- A red bow that sits between the face and the ears of a rabbit-shaped household robot. Decoration only, but fingers will tug at it.
- Datum: the robot's centre axis, z from the floor, face toward −x.
- It lies on a moulded ABS cover: a dome of 430 mm radius with its top at z 56.2, on which a face and two ear shapes are raised. The bow must sit on these without a visible gap.
- The cover has two 2.6 mm holes at (10.2, ±13). Flat faces round them on the inside lie at z 53.4, free for 5 mm across.
- A lamp hole at x 36 and two push buttons from x 35 outward must stay clear.
- Nothing may stand above z 70.
- Needed: 50,000 a year, in a colour of its own.

A separate colour means a separate moulding; ABS matches the cover and takes heat staking.

The bow is about 74 × 20 mm, with swallow-tailed wings arched along their length and a knot that tops out at z 65. That leaves 5 mm under the height limit. Its underside is cut to the cover's own surface, raised face and ears included, so no gap shows.

Solid wings would be up to 7.5 mm thick and would sink as they cool. They are hollowed from below to leave a 1.5 mm top. That hollow alone would leave the knot 2.9 mm thick on top and up to 3.7 mm at its ends, about twice the wings' 1.5 mm and more, and likely to show sink marks. So the knot has a hollow of its own, 1.5 mm beneath its top, sides and ends, which opens into the wings'. Visible top edges are rounded by 1.2 mm or more.

Two 2.4 mm pegs pass through the holes, and heat forms heads 4.4 mm across on the inside. They hold against a tug, stay within the 5 mm seats and need no screws or glue. Inside the hollow each peg widens toward the roof.

CAD program (CadQuery, mm):

```python
"""Bow."""

from math import asin, cos, degrees, hypot, radians, sin, sqrt, tan
import cadquery as cq

HEIGHT = 65
RIB = 1.5
DRAFT = 1
DEEP_DRAFT = 0.6  # tall posts and their cores
PEG_D, PEG_HEAD_D, PEG_HEAD_H = 2.4, 4.4, 1.1  # heat-staked pegs
DOME_TOP, DOME_R = 56.2, 430
HEAD_X, HEAD_RISE, HEAD_R = -38, 5.4, 260
HEAD_ROWS = [(-4.8, 1.03), (0.8, 0.88), (6.2, 0.45)]  # height over the dome's tangent plane, size of the outline
HEAD_HALF = [(-48, 0), (-45.5, 19), (-38.5, 36.5), (-28, 49), (-14, 54), (3, 52), (21, 44.5), (36, 32), (47, 16), (51, 0)]
RIDGE_TOP, RIDGE_R, RIDGE_TILT = 55.5, 135, 8.2  # the raised ears
RIDGE_ROWS = [(-3, 1.03, 1.14), (1.5, 0.97, 0.94), (5.6, 0.86, 0.55)]  # height, length and width of the outline
RIDGE_HALF = [(-43.5, 0), (-41.5, 6.5), (-31, 10.5), (-13, 12.5), (4, 12.5), (17, 9.8), (24.5, 5), (27, 0)]
EAR_X, EAR_Y, EAR_SPLAY, EAR_TILT = 56.5, 27, 13, 10.8
BOW_X, BOW_CREST, BOW_ARCH_R, BOW_CROWN_R, BOW_EDGE = 11.5, 63.6, 135, 20, 1.2
BOW_HALF = [(6.8, 0), (2.6, 17), (-0.3, 30), (2, 41), (10.6, 24.5), (18.3, 39.5), (20.3, 28), (19.2, 14), (17.2, 0)]
BOW_HOLLOW = [(8.6, 0), (4.4, 17.5), (1.9, 29.5), (2.6, 33), (4, 33), (10.6, 20.8), (16.4, 31.8), (17.8, 31.8), (18.5, 27.5), (17.5, 14), (15.4, 0)]
# corners of BOW_HALF, their radius at DOME_TOP, and whether the draft widens (1) or tightens (-1) it upward
BOW_ROUNDS = [((3, 5), 2, -1), ((4,), 0.8, 1), ((2, 6), 14, -1), ((1, 7), 60, -1), ((0, 8), 4, 1)]
KNOT_X, KNOT_L, KNOT_W = 12, 14.4, 7
BOW_PEGS, BOW_SEAT = [(10.2, -13), (10.2, 13)], 53.4


def dome(r):
    """Height of the plain dome at radius r."""
    return DOME_TOP - DOME_R + sqrt(DOME_R**2 - r**2)


def mirrored(half):
    """The whole of an outline whose half runs from the x axis to the x axis."""
    return half + [(x, -y) for x, y in half[-2:0:-1]]


def tangent_plane(x, y, z, tilt):
    """A plane through (x, y, z) that falls by tilt along its own x."""
    t = radians(tilt)
    return cq.Plane(origin=(x, y, z), xDir=(cos(t), 0, -sin(t)), normal=(sin(t), 0, cos(t)))


def cushion(plane, sections, crown, crown_r):
    """A raised shape: sides that roll inward through a few outlines, under a spherical top."""
    wires = []
    for high, points in sections:
        places = [plane.toWorldCoords((x, y, high)) for x, y in points]
        edge = cq.Edge.makeSpline(places, periodic=True, parameters=list(range(len(points) + 1)))
        wires.append(cq.Wire.assembleEdges([edge]))
    ball = cq.Workplane(crown).workplane(offset=-crown_r).sphere(crown_r, direct=cq.Vector(0, 1, 0))
    return cq.Workplane(obj=cq.Solid.makeLoft(wires)).intersect(ball)


def head():
    plane = tangent_plane(HEAD_X, 0, dome(HEAD_X), degrees(asin(HEAD_X / DOME_R)))
    sections = [(high, [(x * size, y * size) for x, y in mirrored(HEAD_HALF)]) for high, size in HEAD_ROWS]
    crown = cq.Plane(plane.toWorldCoords((0, 0, HEAD_RISE)), plane.xDir, plane.zDir)
    return cushion(plane, sections, crown, HEAD_R)


def ridge():
    plane = tangent_plane(0, 0, dome(hypot(EAR_X, EAR_Y)), RIDGE_TILT)
    middle = (RIDGE_HALF[0][0] + RIDGE_HALF[-1][0]) / 2
    sections = [(high, [(middle + (x - middle) * long, y * wide) for x, y in mirrored(RIDGE_HALF)]) for high, long, wide in RIDGE_ROWS]
    return cushion(plane, sections, tangent_plane(0, 0, RIDGE_TOP, EAR_TILT), RIDGE_R)


def wing_outline(half, z, rounds):
    """The wings' outline at height z: as given at DOME_TOP, narrowing upward by the draft."""
    inset = (z - DOME_TOP) * tan(radians(DRAFT))
    points = [cq.Vector(x, y, z) for x, y in mirrored(half)]
    inward = [(b - a).normalized().cross(cq.Vector(0, 0, 1)) for a, b in zip(points, points[1:] + points[:1])]
    corners = [p + (m + n) * (inset / (1 + m.dot(n))) for p, m, n in zip(points, inward[-1:] + inward[:-1], inward)]
    face = cq.Face.makeFromWires(cq.Wire.makePolygon(corners, close=True))
    for rows, radius, side in rounds:
        picked = [v for v in face.Vertices() if any(hypot(v.X - corners[k].x, abs(v.Y) - corners[k].y) < 0.01 for k in rows)]
        face = face.fillet2D(radius + side * inset, picked)
    return face.outerWire()


def bow_wings(half, sink, rounds=()):
    """Both wings, arched along their length and crowned across it."""
    walls = cq.Solid.makeLoft([wing_outline(half, z, rounds) for z in (BOW_SEAT - 2, HEIGHT)], True)
    arch = cq.Solid.makeTorus(BOW_ARCH_R - BOW_CROWN_R, BOW_CROWN_R - sink).moved(
        cq.Location((BOW_X, 0, BOW_CREST - BOW_ARCH_R), (0, 1, 0), 90)
    )
    return cq.Workplane(obj=walls).intersect(cq.Workplane(obj=arch))


def knot_block(sink):
    """The knot's body, or the face that lies sink beneath it."""
    outline = cq.Sketch().rect(KNOT_L - 2 * sink, KNOT_W - 2 * sink).vertices().fillet(2.6 - sink)
    top = cq.Workplane("XZ", origin=(KNOT_X, 0, HEIGHT - 13)).circle(13 - sink).extrude(KNOT_W, both=True)
    return (
        cq.Workplane("XY", origin=(KNOT_X, 0, BOW_SEAT))
        .placeSketch(outline)
        .extrude(HEIGHT + 1 - BOW_SEAT, taper=2)
        .intersect(top)
    )


wings = bow_wings(BOW_HALF, 0, BOW_ROUNDS).faces("%TORUS").edges().fillet(BOW_EDGE)
knot = knot_block(0).faces(">Z").edges().fillet(1.8)
knot_hollow = knot_block(RIB)  # leaves the knot as thick as the wings' top

bow = wings.union(knot).cut(bow_wings(BOW_HOLLOW, RIB))

# the dome, with the rabbit's head and ears raised on it
bow = bow.cut(cq.Workplane("XY", origin=(0, 0, DOME_TOP - DOME_R)).sphere(DOME_R, direct=cq.Vector(0, 1, 0)))
bow = bow.cut(head())
ear = ridge()
for s in (-1, 1):
    bow = bow.cut(ear.rotate((0, 0, 0), (0, 0, 1), s * EAR_SPLAY).translate((EAR_X, s * EAR_Y, 0)))

bow = bow.cut(knot_hollow)

# pegs that hang down through their seats, with their staked heads
peg_top = BOW_CREST - 1.4
peg = (
    cq.Workplane("XZ")
    .polyline([
        (0, BOW_SEAT - PEG_HEAD_H),
        (PEG_HEAD_D / 2, BOW_SEAT - PEG_HEAD_H),
        (PEG_HEAD_D / 2, BOW_SEAT),
        (PEG_D / 2, BOW_SEAT),
        (PEG_D / 2, DOME_TOP),
        (PEG_D / 2 + (peg_top - DOME_TOP) * tan(radians(DEEP_DRAFT)), peg_top),
        (0, peg_top),
    ])
    .close()
    .revolve(360, (0, 0, 0), (0, 1, 0))
)
for x, y in BOW_PEGS:
    bow = bow.union(peg.translate((x, y, 0)))

result = bow
```
